- Encloses a vacuum gate. One housing stands before a load lock, one between lock and reactor; both are to be the same part. 24 a year.
- Datum: middle of the slit, half-way through the housing.
- Lock and reactor: flat faces 70 mm apart, slits 350 x 50 mm with 10 mm corners, M8 threads at ±218 and ±25 mm. The bolts are M8 x 30 and go in from the housing's side.
- Gate: 372 x 74 x 14 mm, with a 362 x 62 mm seal that seats on an inside wall 20 mm behind the datum. Its 28 mm stem reaches 14 mm ahead of the datum. The gate rocks off by 3.5 mm, the stem's top by 4 mm, then drops 70 mm.
- Bonnet: a 416 x 70 mm flange 115 mm below, with a 405 x 49 mm O-ring. Eight M4 screws at ±85 and ±180 mm, 30.5 mm to front and rear.
- Air presses the gate shut with 2,200 N.
- Vacuum to 0.001 Pa.

At 24 a year nothing pays for a casting mould, so each housing is milled from 6061 plate.

The gate's room is 396 x 40 mm and runs right through from bottom to top. Cutters can then work from both edges, and 12.5 mm corners allow a stout tool. A 10 mm plate, welded into a recess, closes the top.

In depth, the stem needs 20 + 14 + 4 = 38 of the 40 mm. In height, the dropped gate ends 107 mm below the slit's middle, 8 mm above the bonnet, and its upper edge is then 8 mm below the slit.

The walls at front and rear are 15 mm thick. The one that takes the gate's 2,200 N lies against lock or reactor, which backs it up.

Beside the 416 mm body, 12 mm flanges take the bolts. The 46 mm between them lets an M8 x 30 bolt in.

Both faces have a groove 2.6 mm deep, which squeezes a 3.5 mm O-ring by a quarter. So one part serves both places.

The model, in FreeCAD:

```python
"""Gate housing."""

from math import radians, tan

import FreeCAD as App
import Part
from FreeCAD import Vector

GATE_THICK = 70
SLIT_W, SLIT_H = 350, 50  # 330 at full height, between its round corners
CLEAR = {3: 3.4, 4: 4.5, 5: 5.5, 6: 6.6, 8: 9, 10: 11}  # clearance holes by thread
COARSE = {3: 0.5, 4: 0.7, 5: 0.8, 6: 1, 8: 1.25, 10: 1.5, 12: 1.75, 16: 2}  # pitches by thread
DRILL_POINT = tan(radians(20)) / 2
UP = Vector(0, 0, 1)
REARWARD = Vector(0, 1, 0)
WAYS = {"Y": REARWARD, "Z": UP}


def corners(w, h):
    return [(i * w / 2, j * h / 2) for j in (-1, 1) for i in (-1, 1)]


def slab(w, h, a, b, x=0, axis="Z", r=0):
    if axis == "Z":
        box = Part.makeBox(w, h, b - a, Vector(x - w / 2, -h / 2, a))
    else:
        box = Part.makeBox(w, b - a, h, Vector(x - w / 2, a, -h / 2))
    if r:
        box = box.makeFillet(r, [e for e in box.Edges if abs(e.Curve.Direction.dot(WAYS[axis])) > 0.9])
    return box


def tap(d, a, b, x, y):
    """A blind thread, upward from a. Its core hole runs on for two pitches."""
    pitch, depth = COARSE[d], b - a
    core, end = round(d - pitch + 0.001, 1), depth + 2 * pitch
    profile = [(0, 0), (d / 2, 0), (d / 2, depth), (core / 2, depth), (core / 2, end), (0, end + DRILL_POINT * core), (0, 0)]
    section = Part.Face(Part.makePolygon([Vector(r, 0, z) for r, z in profile]))
    return section.revolve(Vector(0, 0, 0), UP, 360).translated(Vector(x, y, a))


GROOVE_DEPTH = 0.75
GROOVE_WIDTH = 1.3
CORD = 3.5
OBLONG_R = 16


def oblong_groove(w, h, face, into):
    a, b = sorted((face, face + into * GROOVE_DEPTH * CORD))
    outer, inner = [
        slab(w + side * GROOVE_WIDTH * CORD, h + side * GROOVE_WIDTH * CORD, a, b, axis="Y", r=OBLONG_R + side * GROOVE_WIDTH * CORD / 2)
        for side in (1, -1)
    ]
    return outer.cut(inner)


GATE_BOLTS = corners(436, 50)
SLIT_R = 10

GATE_BODY_W, GATE_FLANGE, GATE_TOP, GATE_ROOM, GATE_ROOM_R, GATE_ROOF = 416, (462, 12), 55, (396, 40), 12.5, (402, 46, 10)
BONNET_V = -115
BONNET_SCREWS = [(x, y) for x in (-180, -85, 85, 180) for y in (-30.5, 30.5)]
FACE_SEAL = (SLIT_W + 16, SLIT_H + 16)


def make_gate_housing():
    half = GATE_THICK / 2
    housing = slab(GATE_FLANGE[0], GATE_THICK, BONNET_V, GATE_TOP)
    cuts = [slab(60, GATE_THICK - 2 * GATE_FLANGE[1], BONNET_V, GATE_TOP, side * (GATE_BODY_W / 2 + 30)) for side in (-1, 1)]
    cuts.append(slab(*GATE_ROOM, BONNET_V, GATE_TOP, r=GATE_ROOM_R))
    cuts.append(slab(*GATE_ROOF[:2], GATE_TOP - GATE_ROOF[2], GATE_TOP, r=GATE_ROOM_R))
    cuts.append(slab(SLIT_W, SLIT_H, -half, half, axis="Y", r=SLIT_R))
    cuts.append(oblong_groove(*FACE_SEAL, half, -1))
    cuts.append(oblong_groove(*FACE_SEAL, -half, 1))
    cuts += [Part.makeCylinder(CLEAR[8] / 2, GATE_THICK, Vector(x, -half, z), REARWARD) for x, z in GATE_BOLTS]
    cuts += [tap(4, BONNET_V, BONNET_V + 12, x, y) for x, y in BONNET_SCREWS]
    for tool in cuts:
        housing = housing.cut(tool)
    return housing.removeSplitter()


result = make_gate_housing()
Part.show(result)
```
